A rod aerial hangs below one motor of a drone, and this cover shields it from knocks and rotor wash without blocking 2.4 GHz. Measured down the motor's axis from the underside of the pod's floor, the pod's ring is 30 mm across inside at its lower edge, 11.5 mm down, and about 29.7 mm at the floor; three ribs end 8 mm down, and against them the cover must hold a 1 mm plate, 29.2 mm across, that carries the aerial, whose tip is 62 mm down and whose collar is 9 mm across. Two opposite openings in the floor, 6 mm wide and from 12.2 to 16.2 mm radius, are free for 5 mm above it, with 5.4 x 2.2 mm notches in the plate below. With the arm folded, a leg strut passes 12 mm to one side of the axis, between 50 and 57 mm down; 3,000 a year.

Metal or carbon would screen the aerial. Polycarbonate lets the signal through, takes knocks, and bends enough for a snap fit, so the cover needs no screws.

It is a slim cup with 1.3 mm walls, 1.2 mm in the sloping shoulder under the rim. It ends 70.5 mm down, which leaves about 7 mm inside beyond the aerial's tip. Where the leg strut passes, the radius is at most 11.3 mm, so at least 0.7 mm stays free.

The top rim keeps the plate up under the pod's ribs. Two arms, 5 mm wide at the root, reach up from the rim through the floor's openings, and their barbs catch on the ring's upper edge by about 0.5 mm. To pass, an arm 9.25 mm long and 1.3 mm thick bends by that much: 1.5 x 1.3 x 0.5 / 9.25² = 1.1% strain. The barbs have 0.25 mm of play past the edge, so that they surely snap home.

CAD program (build123d, mm):

```python
"""Left stub. z points up the motor's axis; the underside of the pod's floor is at z = -0.5."""

import math
from build123d import *

DRAFT, SHUT_OFF = 0.7, 4  # on walls, and where the mould's halves shut on each other
LAMP_Z = -9.5
CLIP_Z, CLIP_ROOM, CLIP_HALF, CLIP_TOP, LENS_R = -0.5, 0.25, 2.5, 3, 14.7  # the ledge in the pod, and the room past the barb
LEFT_STUB_ROWS = [(14.6, -13), (11.8, -19), (11, -70), (10, -71)]


def oblong(x0, x1, y0, y1, radius=0):
    """The corners of a rectangle."""
    return [(x0, y0, radius), (x1, y0, radius), (x1, y1, radius), (x0, y1, radius)]


def outline(corners, inset=0):
    """A closed wire through corners (x, y) or (x, y, radius), moved inward by inset."""
    points = [Vector(c[0], c[1]) for c in corners]
    if sum(a.cross(b).Z for a, b in zip(points, points[1:] + points[:1])) < 0:
        points, corners = points[::-1], corners[::-1]
    turns = []
    for k, point in enumerate(points):
        come, go = (point - points[k - 1]).normalized(), (points[(k + 1) % len(points)] - point).normalized()
        turn = math.atan2(come.cross(go).Z, come.dot(go))
        inward = Vector(-come.Y - go.Y, come.X + go.X).normalized()
        point += inward * inset / math.cos(turn / 2)
        if len(corners[k]) < 3 or not corners[k][2]:
            turns.append([point])
            continue
        way = math.copysign(1, turn)
        radius = max(corners[k][2] - way * inset, 0.2)
        run = radius * math.tan(abs(turn) / 2)
        turns.append([point - come * run, point + inward * way * radius * (1 / math.cos(turn / 2) - 1), point + go * run])
    edges = []
    for here, there in zip(turns, turns[1:] + turns[:1]):
        edges += [Edge.make_three_point_arc(*here)] if len(here) == 3 else []
        edges.append(Edge.make_line(here[-1], there[0]))
    return Wire(edges)


def lofted(sections, plane=Plane.XY, ruled=True):
    """A solid through (height, wire) sections above a plane."""
    return Solid.make_loft([wire.moved(plane.offset(height).location) for height, wire in sections], ruled)


def drafted(corners, start, end, plane=Plane.XY, draft=DRAFT):
    """An extrusion that narrows from start to end."""
    return lofted([(start, outline(corners)), (end, outline(corners, abs(end - start) * math.tan(math.radians(draft))))], plane)


def turned(profile, plane=Plane.XY):
    """A profile (radius, height[, corner radius]) revolved about the plane's normal."""
    with BuildPart() as body:
        with BuildSketch(Plane.XZ):
            add(Face(outline(profile)))
        revolve(axis=Axis.Z)
    return body.part.moved(plane.location)


CUT = Mode.SUBTRACT


def clip_slab():
    return drafted(oblong(-CLIP_HALF, CLIP_HALF, -19, 19), LAMP_Z, CLIP_TOP, draft=SHUT_OFF)


def clips():
    """Two arms that snap into the pod's windows; a thin blade, slid down beside the motor, presses their barbs free."""
    r, barb = LENS_R, CLIP_Z + CLIP_ROOM
    barbed = turned([(r - 1.3, LAMP_Z), (r, LAMP_Z), (r + 0.1, barb), (r + 0.65, barb), (r + 0.65, barb + 0.5), (r - 0.2, barb + 2.8), (r - 1, barb + 2.8)])
    return barbed & clip_slab()


def stub_form(rows, wall=0):
    side = [(r - wall, z + (wall if k >= len(rows) - 2 else 0)) for k, (r, z) in enumerate(rows)]
    return turned([(0, LAMP_Z), (LENS_R - wall, LAMP_Z), *side, (0, side[-1][1])])


rows = LEFT_STUB_ROWS

with BuildPart() as stub:
    add(stub_form(rows))
    add(stub_form(rows, 1.3), mode=CUT)
    add(clips())

result = stub.part
```
